- Upright that carries a driverless truck's navigation lidar, lamp, camera and antennas. Heights count from its foot plate.
- A cap plate is welded on at 678 mm, with about 7 kg in all, cap and equipment together.
- A camera bracket with a 90 mm wide flat back is screwed to the front at 556 mm, by two M4 screws 52 mm apart. Its lead enters between them through a 16 mm grommet.
- A lamp's lead enters the front at 660 mm through the same size of grommet.
- One antenna lead enters each side at 266 mm, 10 mm behind the middle, through a 12 mm grommet.
- Six leads, 3 to 6 mm thick, run down to the truck unseen.
- The cover's notch at the bottom is 128 mm wide.
- The lidar must not sway visibly when the truck stops.
- 300 a year.

A closed tube gives stiffness and hides the leads in one piece. I choose S355 rectangular tube, 120 × 60 × 4 mm, sawn to 678 mm and welded between foot and cap.

The 120 mm width passes the cover's notch with 4 mm at each side. Between its 8 mm corners, the front has 104 mm of flat face for the camera's 90 mm bracket. Inside, 112 × 52 mm takes all six leads with room to pull a plug through.

Across its weaker direction the section has about 800,000 mm⁴. A 100 N push at the top moves it by 100 × 678³ / (3 × 210,000 × 800,000) = 0.06 mm, far more than a stop would.

The 4 mm wall also holds the M4 threads directly, so no nuts are needed inside. All holes are drilled before welding, while the tube is open at both ends.

The part in OpenSCAD (millimetres):

```openscad
// Post.

$fn = 96;

SIDES = [-1, 1];
THICK = 12;
BACK = 19;
BACK_T = 3;
FRAME_X = BACK + BACK_T;
HEAD_Z = 1138;
GROMMET_D = 16;
POST = [60, 120, 4];
POST_R = 8;
POST_Z = [HEAD_Z + 2 * THICK, 1840];
POST_X = FRAME_X + POST[0] / 2;
CAMERA_AT = [128, 1718];
CAMERA_SCREW_Y = 26;
ANTENNA_AT = [42, 105, 1457];
SPOT_LEAD_Z = 1822;
ANTENNA_LEAD_Z = 1428;
ANTENNA_GROMMET_D = 12;
eps = 0.01;

module rounded_rectangle(x, y, r) {
    offset(r = r) square([x - 2 * r, y - 2 * r], center = true);
}

module hole(d, depth) {
    translate([0, 0, -depth - eps]) cylinder(d = d, h = depth + 2 * eps);
}

front = POST[0] / 2;

difference() {
    linear_extrude(height = POST_Z[1] - POST_Z[0])
        difference() {
            rounded_rectangle(POST[0], POST[1], POST_R);
            rounded_rectangle(POST[0] - 2 * POST[2], POST[1] - 2 * POST[2], POST_R - POST[2]);
        }

    for (s = SIDES)
        translate([front, s * CAMERA_SCREW_Y, CAMERA_AT[1] - POST_Z[0]])
            rotate([0, 90, 0]) hole(4, POST[2]);

    for (z = [CAMERA_AT[1], SPOT_LEAD_Z])
        translate([front, 0, z - POST_Z[0]])
            rotate([0, 90, 0]) hole(GROMMET_D, POST[2]);

    for (s = SIDES)
        translate([ANTENNA_AT[0] - POST_X, s * POST[1] / 2, ANTENNA_LEAD_Z - POST_Z[0]])
            rotate([-s * 90, 0, 0]) hole(ANTENNA_GROMMET_D, POST[2]);
}
```
